- Carries a velocity log, a downward camera and a ball dropper under an underwater vehicle's hull.
- Datum: centre of the hull's underside; x to the bow, y to port. The flat reaches y = ±93; the floor is 92 mm below.
- Hull: M5 threads, 8.5 mm deep, at (±84, ±82). A recess of 204 × 144 mm lies between them.
- Log: hangs below, 70 mm high, 2 kg; M5 threads at x = −80 and 40, y = ±32. It must stay at least 10 mm off the floor.
- Camera: hangs below; M4 threads at (3, 116) and (25, 116).
- Dropper: stands on the top side, beyond the hull's edge; M4 threads at x = 2 and 26, y = −116 and −130.
- Shock: 19 g downward when the vehicle is set down hard.
- Pool water. One a year.

All three units bolt to one level, so a flat sheet serves: 5052-H32, 5 mm thick, laser-cut and anodised, with no bends. It leaves the log 17 mm above the floor.

The main field is 190 × 182 mm and takes the hull's and the log's screws. A strip 44 mm wide runs across it and out to y = ±136. One end carries the camera below it, the other the dropper on top, both with their screws outside the hull's side.

At 19 g the log pulls with about 370 N, half to each side. The weakest line runs through the two long slots, which leave at least 70 mm of sheet. With the lever taken to their inner edge, 32.5 mm from the hull screws, the stress is at most 185 × 32.5 / (70 × 5² / 6) = 21 MPa, against a yield of 193. The slots and the middle window take out 0.12 kg. All screw holes are plain clearance holes, cut in the same pass as the outline.

CAD program (CadQuery, mm):

```python
"""Log plate."""

import cadquery as cq

BOTH = (1, -1)
QUARTERS = [(1, 1), (1, -1), (-1, 1), (-1, -1)]
CLEAR = {3: 3.4, 4: 4.5, 5: 5.5, 6: 6.6}
SHEET = 5
LOG = (230, 100, 70)
LOG_BOLTS, LOG_PLATE_BOLTS = [(x, y) for x in (-80, 40) for y in (-32, 32)], [(x * 84, y * 82) for x, y in QUARTERS]
LOG_PLATE, LOG_PLATE_WINDOW, TONGUE = (190, 182, 10), (90, 44, 12), (44, 136)
DROPPER_AT = (14, -171)
DROPPER_BOLTS = [(s * 12, y) for s in BOTH for y in (41, 55)]
DOWN_CAMERA_AT = (14, 116)
DOWN_CAMERA_BOLTS = [(s * 11, 0) for s in BOTH]


def rounded_sheet(width, height, radius, x=0):
    return cq.Workplane("XY").center(x, 0).rect(width, height).extrude(-SHEET).edges("|Z").fillet(radius)


# one tongue carries the dropper, the other the bottom camera
tongues = rounded_sheet(TONGUE[0], 2 * TONGUE[1], 6, x=DROPPER_AT[0])
window = rounded_sheet(*LOG_PLATE_WINDOW, x=sum(x for x, _ in LOG_BOLTS) / 4)

plate = (
    rounded_sheet(*LOG_PLATE)
    .union(tongues)
    .cut(window)
    .pushPoints([(0, s * (LOG[1] + LOG_PLATE[1] - 40) / 4) for s in BOTH])
    .slot2D(120, 22)
    .cutBlind(-SHEET)
    .pushPoints(LOG_BOLTS + LOG_PLATE_BOLTS)
    .hole(CLEAR[5])
    .pushPoints([(x + u, y + v) for (u, v), bolts in ((DROPPER_AT, DROPPER_BOLTS), (DOWN_CAMERA_AT, DOWN_CAMERA_BOLTS)) for x, y in bolts])
    .hole(CLEAR[4])
)

result = plate
```
